- Knocks a 40 mm ball off its seat, once every 4 s.
- Datum: pivot axis; x rearward, y up, z sideways from the midplane. Positions are for the fired state; cocking turns it 35°.
- Pivot pin 4 mm, between cheeks at z −18.2 and 29.7.
- Nose: 70 mm out at 229°, passing a 21 mm gap. It carries a steel pin, 10 x 14 mm.
- Cam: axis at (26.8, −22.5), track at z 5.5 to 10.8. It lifts a point 34 mm out at −26°.
- Spring: 0.9 mm hook 25 mm out at 50°, z 0; 11 N.
- Rubber stop, 12 mm across, at (−25.4, −31.6).
- A torsion spring of 1.1 mm wire coils round the pivot at z 23.5 to 28.7, 10.1 mm inside. Its legs pinch a point 29 mm out with 96 N mm; the long leg reaches 42 mm out at 151°.
- A ball falls past under that leg, filling z −20 to 20.
- 10,000 a year.

One piece has to link five contact points in several planes, and it takes a blow on every shot. I mould it in PA6, which is tough and slides well on steel and on the cam.

A flat web 3.5 mm thick joins nose, follower and spring eye. The hub is 47.5 mm long on the 4 mm pin, so the nose stays in line in its gap. A moulded bore of that length would taper, so it is cored small and drilled to 4.15 mm.

The nose is 14 mm wide, which leaves 3.5 mm a side, and its edges are chamfered. The steel pin is pressed into a 9.9 mm hole. Where the arm meets the rubber, a pad widens it to 9 mm.

The finger under the long leg thins to 1.5 mm, at z 22 to 23.5, and so clears the falling ball by 2 mm. There it is 5.5 mm wide to make up for the thinness. A 4 mm post on it takes both spring legs.

CAD program (FreeCAD, mm):

```python
"""Striker."""

import math

import FreeCAD as App
import Part
from FreeCAD import Vector

O = (0, 0)
Z = Vector(0, 0, 1)


def polar(radius, angle, centre=(0, 0)):
    return (centre[0] + radius * math.cos(math.radians(angle)), centre[1] + radius * math.sin(math.radians(angle)))


def turned(point, angle, centre=(0, 0)):
    """A point of a piece, once the piece is turned by angle and set on centre."""
    return polar(math.hypot(*point), bearing((0, 0), point) + angle, centre)


def bearing(start, end):
    return math.degrees(math.atan2(end[1] - start[1], end[0] - start[0]))


def slope(angle):
    return math.tan(math.radians(angle))


FINE_DRAFT = 0.6  # ribs, bosses and bores
PIN_D = 4
PIVOT, DRAW = (148, 133), 35
STRIKE_R, NOSE_REST, NOSE_D, NOSE_HALF, NOSE_CHAMFER, WEIGHT_D = 70, 229, 14, 7, 1, 10
ARM_ANGLE, ARM_ROOT_R, ARM_END_R, ARM_HALF = 249, 7.5, 4.5, 1.75
STRIKER_HUB, HUB_D, HUB_BORE = (-18, 29.5), 9, PIN_D + 0.15  # the striker's long bore is drilled straight
FOLLOWER_R, FOLLOWER_REST, FOLLOWER_TIP, FOLLOWER_END = 34, -26, 1, 9.2
HORN_R, HORN_ANGLE, HORN_END_R, HORN_EYE = 25, 50, 4, 3
FINGER_WEB, FINGER_WIDTH, FINGER_KNEE, FINGER = 3.8, 6, 26, (22, 23.5)  # it is wide where it is shallow, and the torsion spring's long leg lies on it
FINGER_ROUND, WEB_TOP = 2.5, 10  # below WEB_TOP the finger is only its web
BUMPER_ALONG = 38
ANVIL_LENGTH, ANVIL_THICK, ANVIL_PROUD, ANVIL_HALF = 11, 2.5, 0.5, 4.5  # where the striker meets the bumper
FRONT_EDGE = ARM_ANGLE - math.degrees(math.acos((ARM_ROOT_R - ARM_END_R) / STRIKE_R))
GATE = (97.3, 141)
GATE_SWING = 90
TRIP_R = 15
TRIP_ANGLE = 36
TRIP = polar(TRIP_R, TRIP_ANGLE - GATE_SWING, GATE)
FINGER_LENGTH, FINGER_REST = math.dist(PIVOT, TRIP), bearing(PIVOT, TRIP) - DRAW
LINK_WIRE = 1.1
LINK_R = 5.6
LINK_ARM = 28
LINK_POST_D, LINK_POST_END, LINK_HOLE, LINK_FOOT = 4, 26, 1.3, 23  # the short leg's end stands in the post
LINK_LEG, LINK_POST = math.sqrt(FINGER_LENGTH**2 - LINK_R**2), (LINK_ARM, LINK_R + (LINK_WIRE + LINK_POST_D) / 2)
LINK_REST = FINGER_REST - bearing(O, (LINK_LEG, LINK_R))


def outline(z, *parts):
    """A closed wire at height z; points (x, y) and arcs (centre, r, start, end) are joined by lines."""
    runs = []
    for part in parts:
        if len(part) == 2:
            runs.append([Vector(part[0], part[1], z)])
        else:
            centre, r, start, end = part
            points = [polar(r, angle, centre) for angle in (start, (start + end) / 2, end)]
            runs.append([Vector(x, y, z) for x, y in points])
    edges = []
    for run, following in zip(runs, runs[1:] + runs[:1]):
        if len(run) == 3:
            edges.append(Part.Arc(*run).toShape())
        edges.append(Part.LineSegment(run[-1], following[0]).toShape())
    return Part.Wire(edges)


def belt(wheels, start, end):
    """The taut outline round circles (centre, r), listed anticlockwise, drawn along Z and narrowing by the draft."""
    pairs = list(zip(wheels, wheels[1:] + wheels[:1]))
    normals = [bearing(a, b) - math.degrees(math.acos((ra - rb) / math.dist(a, b))) for (a, ra), (b, rb) in pairs]
    wires = []
    for z in (start, end):
        inset = abs(z - start) * slope(FINE_DRAFT)
        arcs = [
            (a, ra - inset, before, before + (out - before) % 360)
            for (a, ra), out, before in zip(wheels, normals, normals[-1:] + normals)
        ]
        wires.append(outline(z, *arcs))
    return Part.makeLoft(wires, True, True)


def sector(r0, r1, start, end):
    """A piece of a ring as thick as the arm, narrowing by the draft."""
    inset = 2 * ARM_HALF * slope(FINE_DRAFT)
    corners = [(r0, -ARM_HALF), (r1, -ARM_HALF), (r1 - inset, ARM_HALF), (r0 + inset, ARM_HALF)]
    profile = Part.Face(Part.makePolygon([Vector(x, 0, z) for x, z in corners + corners[:1]]))
    return profile.revolve(Vector(), Z, end - start).rotated(Vector(), Z, start)


def taper(at, d, wide, narrow, draft=FINE_DRAFT):
    """A round pin along Z that has the diameter d at its narrow end."""
    base, way = Vector(at[0], at[1], narrow), Vector(0, 0, math.copysign(1, wide - narrow))
    length = abs(wide - narrow)
    if draft:
        return Part.makeCone(d / 2, d / 2 + length * slope(draft), length, base, way)
    return Part.makeCylinder(d / 2, length, base, way)


def finger_relief(half):
    """The room under the striker's finger, through which the ball falls."""
    corners = [(ARM_ROOT_R + 2, -ARM_HALF - 1), (FINGER_LENGTH + 4, -ARM_HALF - 1), (FINGER_LENGTH + 4, FINGER[0]), (FINGER_KNEE, FINGER[0])]
    wedge = Part.Face(Part.makePolygon([Vector(x, -half, z) for x, z in corners + corners[:1]]))
    return wedge.extrude(Vector(0, 2 * half, 0))


def make_finger():
    web, side = FINGER_WEB / 2, FINGER_WIDTH / 2
    knee, shoulder, end = FINGER_KNEE - 5, FINGER_KNEE + 0.5, FINGER_LENGTH + side
    lean = bearing((knee, web), (shoulder, side))
    round_x, round_y = end - FINGER_ROUND, side - FINGER_ROUND

    def web_outline(z):
        inset = (z + ARM_HALF) * slope(FINE_DRAFT)
        return outline(z, (inset, inset - web), (knee, inset - web), (knee, web - inset), (inset, web - inset))

    def full_outline(z):
        inset = (z + ARM_HALF) * slope(FINE_DRAFT)
        corner = shoulder + inset * slope(lean / 2)
        return outline(
            z,
            (inset, inset - web),
            ((knee, -web), inset, 90, 90 - lean),
            (corner, inset - side),
            ((round_x, -round_y), FINGER_ROUND - inset, -90, 0),
            ((round_x, round_y), FINGER_ROUND - inset, 0, 90),
            (corner, side - inset),
            ((knee, web), inset, lean - 90, -90),
            (inset, web - inset),
        )

    lower = Part.makeLoft([web_outline(-ARM_HALF), web_outline(WEB_TOP)], True, True)
    upper = Part.makeLoft([full_outline(WEB_TOP), full_outline(FINGER[1])], True, True)
    finger = lower.fuse(upper).removeSplitter().cut(finger_relief(5))
    return finger.rotated(Vector(), Z, FINGER_REST)


def make_striker():
    nose, elbow, horn = polar(STRIKE_R, NOSE_REST), polar(STRIKE_R, ARM_ANGLE), polar(HORN_R, HORN_ANGLE)
    tip, heel, post = polar(FOLLOWER_R, FOLLOWER_REST), turned((FOLLOWER_R - 2, 4), FOLLOWER_REST), turned(LINK_POST, LINK_REST)
    x0, x1 = ARM_ROOT_R - ANVIL_THICK + 1, ARM_ROOT_R + ANVIL_PROUD - 1
    y0, y1 = BUMPER_ALONG - ANVIL_LENGTH / 2 + 1, BUMPER_ALONG + ANVIL_LENGTH / 2 - 1
    anvil = [(turned(corner, FRONT_EDGE), 1) for corner in ((x0, y0), (x1, y0), (x1, y1), (x0, y1))]

    solids = [
        belt([(O, ARM_ROOT_R), (elbow, ARM_END_R)], -ARM_HALF, ARM_HALF),
        sector(STRIKE_R - 4, STRIKE_R + 4, NOSE_REST, ARM_ANGLE),
        belt([(O, 6.5), (turned((FOLLOWER_R - 1.5, 2.5), FOLLOWER_REST), 5)], -ARM_HALF, ARM_HALF),
        belt([(O, 6.5), (horn, HORN_END_R)], -ARM_HALF, ARM_HALF),
    ]
    for end in STRIKER_HUB:
        narrowing = 2 * abs(end + ARM_HALF) * slope(FINE_DRAFT)
        solids.append(taper(O, HUB_D + 0.6 - narrowing, -ARM_HALF, end))
    for way in (-1, 1):
        shoulder = way * (NOSE_HALF - NOSE_CHAMFER)
        solids.append(taper(nose, NOSE_D - 0.15, -ARM_HALF, shoulder))
        solids.append(taper(nose, NOSE_D - 0.15 - 2 * NOSE_CHAMFER, shoulder, way * NOSE_HALF, 45))
        solids.append(belt(anvil, -ARM_HALF, way * ANVIL_HALF))
    solids.append(belt([(tip, FOLLOWER_TIP + 0.09), (heel, 2)], ARM_HALF, FOLLOWER_END))
    solids.append(make_finger())
    solids.append(belt([(at, LINK_POST_D / 2 + 0.5) for at in (post, polar(math.hypot(*post), FINGER_REST))], *FINGER))
    solids.append(taper(post, LINK_POST_D - 0.04, FINGER[1], LINK_POST_END))

    striker = solids[0]
    for solid in solids[1:]:
        striker = striker.fuse(solid)
    striker = striker.removeSplitter()

    # Holes along Z, with a lead-in chamfer at the mouth
    bottom, top = STRIKER_HUB
    holes = [
        taper(post, LINK_HOLE, LINK_POST_END, LINK_FOOT),
        taper(post, LINK_HOLE, LINK_POST_END, LINK_POST_END - 0.2, 45),
        taper(O, HUB_BORE, top, bottom, 0),
        taper(O, HUB_BORE, bottom, bottom + 0.5, 45),
        taper(O, HUB_BORE, top, top - 0.5, 45),
        taper(nose, WEIGHT_D - 0.1, NOSE_HALF, -NOSE_HALF, 0),
        taper(nose, WEIGHT_D - 0.1, NOSE_HALF, NOSE_HALF - 0.4, 45),
        taper(horn, HORN_EYE, ARM_HALF, -ARM_HALF, 0),
    ]
    for hole in holes:
        striker = striker.cut(hole)
    return striker


result = make_striker()
Part.show(result)
```
